- Brings a power cord through the roof of a sealed motor housing under water.
- Datum: top of the housing's socket, on its axis; up is positive.
- Socket: bore 16.4 mm near the top, 16.1 mm at -19 mm. A recess 19.2 to 20 mm wide and 2.8 mm deep at its mouth takes a 16 x 2 mm O-ring.
- Two 8 mm bosses level with the socket, 18 mm to either side, take 3.5 mm screws.
- Cord: 9 mm jacket, from above; a 9 x 1.5 mm O-ring fits on it. Inside, three 2.8 mm cores lie side by side.
- The jacket's cut end and the cores must be sealed too.
- Water at 2.5 m depth, 0.25 bar. Cord pull is taken elsewhere.
- 20,000 a year.

Water can get in round the plug, along the jacket or through the cord itself, so each way gets its own barrier. The plug's 16 mm body carries the large O-ring, which the socket squeezes by about 18%. Its flange shuts the recess and holds the ring down.

Below, the body is a cup 17 mm deep and 11.8 mm wide at its open end. The small O-ring sits at the cup's top, squeezed 18% onto the jacket, and stops the resin as it is poured. The jacket ends 13 mm down, which leaves 4 mm of epoxy round the bare cores.

I choose PVC because epoxy bonds to it, as it hardly does to polypropylene. A 3 mm flange spans the two screws, and a neck 11 mm high steadies the cord where it bends away. Two mould plates, parted in the flange, form it all.

CAD program (CadQuery, mm):

```python
"""Cord plug. The cord is potted in its cup; the flange holds the O-ring in the socket."""

import math
import cadquery as cq

WALL = 3
DRAFT = 0.6
CLEAR = {2.9: 3.2, 3.5: 3.9, 4.2: 4.6}
CORD_D = 9
PLUG_D = 16
PLUG_SCREW_X = 18
PLUG_DEEP = 17
POTTING_D = 11.8
SIGNS = (1, -1)


def tan(degrees):
    return math.tan(math.radians(degrees))


def peg(at, diameter, length, draft=DRAFT):
    """A boss, pin or cored hole that narrows from its root."""
    cone = cq.Solid.makeCone(diameter / 2, diameter / 2 - length * tan(draft), length, cq.Vector(*at))
    return cq.Workplane(obj=cone)


def potting_cup():
    return peg((0, 0, -PLUG_DEEP), POTTING_D, PLUG_DEEP)


r = PLUG_D / 2

flange = (
    cq.Workplane("XY")
    .rect(2 * (PLUG_SCREW_X + 5.5), 24)
    .extrude(WALL)
    .edges("|Z")
    .fillet(9)
    .faces(">Z")
    .workplane()
    .pushPoints([(s * PLUG_SCREW_X, 0) for s in SIGNS])
    .hole(CLEAR[3.5])
)

body = (
    cq.Workplane("XZ")
    .polyline([(0, -PLUG_DEEP), (r - 0.9, -PLUG_DEEP), (r - 0.17, 1.5 - PLUG_DEEP), (r, 0), (7.3, 1), (7.1, 11), (0, 11)])
    .close()
    .revolve(360, (0, 0, 0), (0, 1, 0))
    .edges(">Z")
    .fillet(1)
)

plug = (
    flange.union(body)
    .cut(potting_cup())
    .cut(peg((0, 0, -1), CORD_D + 0.45, 13, 0.7))
)

result = plug
```
